Four of these carry the flight board of a small drone, with its motion sensor, and keep it off hard plastic. At each mount the board is 1.0 mm thick with a 4.3 mm hole. A fixed sleeve 3.3 mm in diameter stands in the middle of the hole. From the support under the damper to the 5 mm screw washer on top of the sleeve is 2.4 mm, and the screw tightens on the sleeve. The rotors shake the craft at 120 to 180 Hz. The damper is fitted to the board from below, by hand, and may warm up beside the electronics. At 60,000 craft a year that makes 240,000.

The damper is a grommet, so it stays on the board before the board goes in. Silicone keeps its softness when warm.

A 4.3 mm waist, 1.0 mm long, fills the hole, with a 0.8 mm flange on each side. That makes 2.6 mm in a space of 2.4 mm: the rubber is squeezed by 0.2 mm, so the board cannot rattle, and the sleeve stops the screw from crushing it further. The lower flange is 5.6 mm wide and stays below. The upper one is 5.2 mm, as it must be pushed through the hole.

Only 0.5 mm of rubber lies between sleeve and board, so it is fairly stiff sideways. It takes the edge off knocks; the motion sensor still needs its own filter against the rotors.

The flanges undercut the waist, so the mould parts along the axis, round a pin.

The model, in CadQuery:

```python
"""Board damper."""

import cadquery as cq

BOARD_THICK = 1
BOARD_HOLE = 4.3
DAMPER_D = 5.6
DAMPER_FLANGE = 0.8
DAMPER_SLEEVE = 3.3


def make_damper():
    top = DAMPER_FLANGE + BOARD_THICK
    return (
        cq.Workplane("XY")
        .circle(DAMPER_D / 2).extrude(DAMPER_FLANGE)
        .union(cq.Workplane("XY").circle(BOARD_HOLE / 2).extrude(top))
        .union(cq.Workplane("XY").workplane(offset=top).circle(DAMPER_D / 2 - 0.2).extrude(DAMPER_FLANGE))
        .cut(cq.Workplane("XY").circle(DAMPER_SLEEVE / 2).extrude(top + DAMPER_FLANGE))
    )


result = make_damper()
```
